Behind a robot's elbow, one plate closes the housing, carries the roll motor and backs the wire feeder. Datum: roll axis; y left, z up, seen in mm.

- Housing threads M5: radius 78 at ±22.5°, 67.5°, 112.5° and ±157.5° from +y, and at (-31.5, -120) and (-31.5, -152). The feeder's screws use the first four.
- Housing outline: octagon 158 across, with a neck from y = -38 to 70, down to z = -172. At its foot a heel stands out behind the flat back: below z = -159.4 where y is under -4, and below z = -167 from there to y = -0.7.
- Motor at (30, -141): pilot 50, four 5.5 mm flange holes on 70, at 45° to the axes; must shift 0.75 to tension its belt.
- Torch cable on the axis: 56 clear. Lines at (17, -88) and (-13, -132): 20 each.
- Feeder brackets: M5 at (-28, -84) and (55, -84).
- Belt strand visible near (-10, -90).
- Peak belt pull 80 N; feeder 6 kg.

The plate is flat and full of holes, so it is laser cut. Aluminium 6061-T6 keeps mass off the elbow and takes threads: at 6 mm, an M5 has 1.2 diameters and an M4 has 1.5.

Its outline follows the housing, an octagon with a tongue that reaches down to the motor.

The belt is tensioned without slots. The motor's 5.5 mm flange holes are held by M4 screws, which leaves 0.75 mm each way, and the hole for its 50 mm pilot is 52 mm wide so that the pilot can follow. With 80 N of belt pull, four clamped M4 hold easily on 9 mm washers. They need these: at the end of the shift, a bare 7 mm head has no seat left on one side.

The feeder's upper screws pass through the plate into the housing, so its weight doesn't hang on thin threads. The two bracket threads only tie its floor. A 16 mm window shows the belt strand, and 20 and 56 mm holes pass the lines and the torch cable.

CAD program (CadQuery, mm):

```python
"""Back plate. Its x is the brief's y, and its y the brief's z; the feeder's side is z = 0, the housing's z = BACK_T."""

import math
import cadquery as cq

CLEAR = {3: 3.4, 4: 4.5, 5: 5.5, 6: 6.6, 8: 9, 10: 11, 12: 13.5, 16: 18}


def polar(r, angle):
    return r * math.cos(math.radians(angle)), r * math.sin(math.radians(angle))


def ring(pcd, count, start=0):
    return [polar(pcd / 2, start + 360 * k / count) for k in range(count)]


def flip(spots):
    """The same spots, seen from the other side."""
    return [(u, -v) for u, v in spots]


SERVO_PCD, SERVO_PILOT = 70, 50
HEAD, HEAD_FLAT = 79, 32  # half widths of the octagon round the roll reducer
NECK_Y = (-38, 42, 70)
BACK_SPOTS = [polar(78, 157.5), polar(78, 202.5), (-31.5, 120), (-31.5, 152)]
FEEDER_SPOTS = [polar(78, angle) for angle in (22.5, -22.5, -67.5, -112.5)]
ROLL_MOTOR_AT = (30, -141)
BACK_T = 6
BACK_OUTLINE = [(HEAD, -HEAD_FLAT), (HEAD, HEAD_FLAT), (HEAD_FLAT, HEAD), (-HEAD_FLAT, HEAD), (-HEAD, HEAD_FLAT), (-HEAD, -HEAD_FLAT), (NECK_Y[0], -73), (NECK_Y[0], -159), (-0.5, -159), (-0.5, -172), (NECK_Y[2], -172), (NECK_Y[2], -42)]
BACK_HOLES = flip(BACK_SPOTS + FEEDER_SPOTS)
BACK_WAYS = [(17, -88), (-13, -132)]
BELT_WINDOW = (-10, -90)  # the belt's tension is read on the strand behind it; the feeder's wall closes it
ROLL_MOTOR_WAY = SERVO_PILOT + 2  # the motor slides 0.75 each way on its M4 screws, to tension the belt
ROLL_MOTOR_TAPS = [(ROLL_MOTOR_AT[0] + x, ROLL_MOTOR_AT[1] + y) for x, y in ring(SERVO_PCD, 4, 45)]
BRACKET_TAPS = [(-28, -84), (55, -84)]

result = (
    cq.Workplane("XY")
    .polyline(BACK_OUTLINE)
    .close()
    .extrude(BACK_T)
    .edges("|Z")
    .fillet(4)
    .faces(">Z")
    .workplane(origin=(0, 0, BACK_T))
    .pushPoints(BACK_HOLES)
    .hole(CLEAR[5])
    .pushPoints([(0, 0)])
    .hole(56)
    .pushPoints(BACK_WAYS)
    .hole(20)
    .pushPoints([BELT_WINDOW])
    .hole(16)
    .pushPoints([ROLL_MOTOR_AT])
    .hole(ROLL_MOTOR_WAY)
    .pushPoints(ROLL_MOTOR_TAPS)
    .hole(4)
    .pushPoints(BRACKET_TAPS)
    .hole(5)
)
```
